- Lifts a motor's power receptacle off the housing and shelters the wiring below it. IP65.
- Datum: middle of its place on the housing's flat top; x runs towards the rear.
- Housing: four M3 threads at x ±6.5, y ±11.3. The top is bare metal here and must be earthed through this part.
- Leads: three, 2.2 thick, rise through a bush 6.5 along x by 14, centred at x 11. Its rim is 0.7 wider all round and 1.6 thick.
- Receptacle: 35 square flange, four M3 screws on a 27 square. Its solder cups hang 7 below the flange.
- Each lead needs 55 to 70 mm of slack inside, so the receptacle lifts off wired.
- An earth lug with an M4 screw goes inside.
- Flat 2 mm rubber gaskets above and below, to be squeezed by a fifth.
- Top of this part no more than 30 above the housing.
- 10,000 yearly.

I cast a small open box in A380. It tapers from 40 square at the foot to 35 at the top, to match the receptacle's flange, and that taper is also its draft.

The screws to the housing go through the 3 mm floor from inside, so the foot needs no ears and the screws lie within the seal.

Under the floor a 31 square pad stands 1.6 below the foot, inside the gasket. It lands on the housing's bare metal. That stops the 2 mm gasket at 1.6, the fifth asked for, and makes the earth path. A bay in the pad takes the bush's rim.

The box is 22.5 high. Its room, 30.5 square at the top, lets the leads lie in wide loops under the solder cups. Corner bosses take the receptacle's M3 threads, 7.5 deep. A boss 1.5 above the floor carries the earth lug.

The part in build123d (millimetres):

```python
"""Pedestal. z = 0 is the underside of the foot, 1.6 above the housing's top; the pad reaches down to it."""

import math
from functools import cache
from build123d import *

STOCK = 0.5
DRAFT_IN = 3
DRAFT_BORE = 2
CLEAR = {3: 3.4, 6: 6.6}  # clearance holes by thread
PITCH = {2.5: 0.45, 3: 0.5, 4: 0.7, 6: 1, 10: 1.5}
PEDESTAL_FOOT = 40
PEDESTAL_TOP = 35
PEDESTAL_H = 22.5
PEDESTAL_R = 2.5
GASKET_T = 2
SQUEEZE = 0.2
PEDESTAL_ROOM, PEDESTAL_FLOOR, CORNER_BOSS_D = 30.5, 3, 6.4
PAD = 31
PAD_R = 2
FOOT_SCREWS = (13, 22.6)
WINDOW_W, WINDOW_L, WINDOW_X = 6.5, 14, 11  # for the phase leads, through pedestal and housing
BUSH_RIM = 0.8
EARTH_PLACE = (-9.5, 3)
EARTH_BOSS_D = 9
EARTH_BOSS_H = 4.5
POWER_SCREWS = 27
POWER_DEPTH = 7.5
SEATED = GASKET_T * (1 - SQUEEZE)
BASE = (Align.CENTER, Align.CENTER, Align.MIN)


def square(x, y=None):
    """The corners of a rectangular hole pattern."""
    return [(a * x / 2, b * (y or x) / 2) for a, b in ((1, 1), (-1, 1), (-1, -1), (1, -1))]


def outline(points, plane=Plane.XY):
    """A sketch through corners (x, y) or (x, y, radius)."""
    with BuildSketch(plane) as sketch:
        with BuildLine():
            Polyline(*[p[:2] for p in points], close=True)
        make_face()
        for x, y, *radius in points:
            if radius:
                fillet(sketch.vertices().sort_by_distance((x, y, 0))[0], radius[0])
    return sketch.sketch


def section(points):
    """A half section through corners (r, z), to revolve about z."""
    return outline(points, Plane.XZ)


def drilled_depth(thread, depth):
    return depth + 3 * PITCH[thread]


def blind_thread(thread, depth):
    """A tapped hole down from z = 0, with the tap drill's run-out and point."""
    core, bottom = (thread - PITCH[thread]) / 2, drilled_depth(thread, depth)
    with BuildPart() as hole:
        revolve(section([(0, 0), (thread / 2, 0), (thread / 2, -depth), (core, -depth), (core, -bottom), (0, -bottom - core * math.tan(math.radians(20)))]), Axis.Z)
    return hole.part


@cache
def pedestal_casting():
    lean = (PEDESTAL_FOOT - PEDESTAL_TOP) / 2 / PEDESTAL_H
    with BuildPart() as pedestal:
        with BuildSketch():
            RectangleRounded(PEDESTAL_FOOT, PEDESTAL_FOOT, PEDESTAL_R + PEDESTAL_H * lean / 2)
        with BuildSketch(Plane.XY.offset(PEDESTAL_H + STOCK)):
            RectangleRounded(PEDESTAL_TOP - 2 * STOCK * lean, PEDESTAL_TOP - 2 * STOCK * lean, PEDESTAL_R)
        loft()
        with BuildSketch(Plane.XY.offset(PEDESTAL_H + STOCK)) as room:
            Rectangle(PEDESTAL_ROOM, PEDESTAL_ROOM)
            with Locations(*square(POWER_SCREWS + CORNER_BOSS_D / 2)):
                RectangleRounded(1.5 * CORNER_BOSS_D, 1.5 * CORNER_BOSS_D, CORNER_BOSS_D / 2, mode=Mode.SUBTRACT)
            fillet([v for v in room.vertices() if max(abs(v.X), abs(v.Y)) > PEDESTAL_ROOM / 2 - 0.01], 1.4)
        extrude(amount=PEDESTAL_H + STOCK - PEDESTAL_FLOOR, dir=(0, 0, -1), taper=DRAFT_BORE, mode=Mode.SUBTRACT)
        fillet(pedestal.edges().filter_by_position(Axis.Z, PEDESTAL_FLOOR - 0.1, PEDESTAL_FLOOR + 0.1), 0.6)
        with BuildSketch(Plane.XY.offset(PEDESTAL_FLOOR)):  # the earth screw's boss
            with Locations((EARTH_PLACE[0] - 1.5, EARTH_PLACE[1])):
                SlotCenterToCenter(3, EARTH_BOSS_D)
        extrude(amount=EARTH_BOSS_H - PEDESTAL_FLOOR, taper=DRAFT_IN)
        with BuildSketch(Plane.XY.offset(PEDESTAL_FLOOR + 1)):  # the leads' window
            with Locations((WINDOW_X, 0)):
                SlotOverall(WINDOW_L, WINDOW_W, rotation=90)
        extrude(amount=PEDESTAL_FLOOR + 1, dir=(0, 0, -1), taper=DRAFT_BORE, mode=Mode.SUBTRACT)
        bay_x, bay_y = WINDOW_X - WINDOW_W / 2 - BUSH_RIM, WINDOW_L / 2 + BUSH_RIM  # the pad's bay for the bush's rim
        half = [(bay_x, bay_y, 2 * PAD_R), (PAD / 2, bay_y, 0.8), (PAD / 2, PAD / 2, PAD_R), (-PAD / 2, PAD / 2, PAD_R)]
        extrude(outline(half + [(x, -y, r) for x, y, r in half[::-1]]), SEATED + STOCK, dir=(0, 0, -1), taper=DRAFT_IN)
    return pedestal.part


with BuildPart() as pedestal:
    add(pedestal_casting())
    with Locations((0, 0, -SEATED)):
        Box(2 * PEDESTAL_FOOT, 2 * PEDESTAL_FOOT, SEATED + PEDESTAL_H, align=BASE, mode=Mode.INTERSECT)
        with Locations(*square(*FOOT_SCREWS)):
            Cylinder(CLEAR[3] / 2, SEATED + PEDESTAL_FLOOR, align=BASE, mode=Mode.SUBTRACT)
        with Locations(EARTH_PLACE):
            Cylinder(4 / 2, SEATED + EARTH_BOSS_H, align=BASE, mode=Mode.SUBTRACT)
    with Locations(*[(*p, PEDESTAL_H) for p in square(POWER_SCREWS)]):
        add(blind_thread(3, POWER_DEPTH), mode=Mode.SUBTRACT)

result = pedestal.part
```
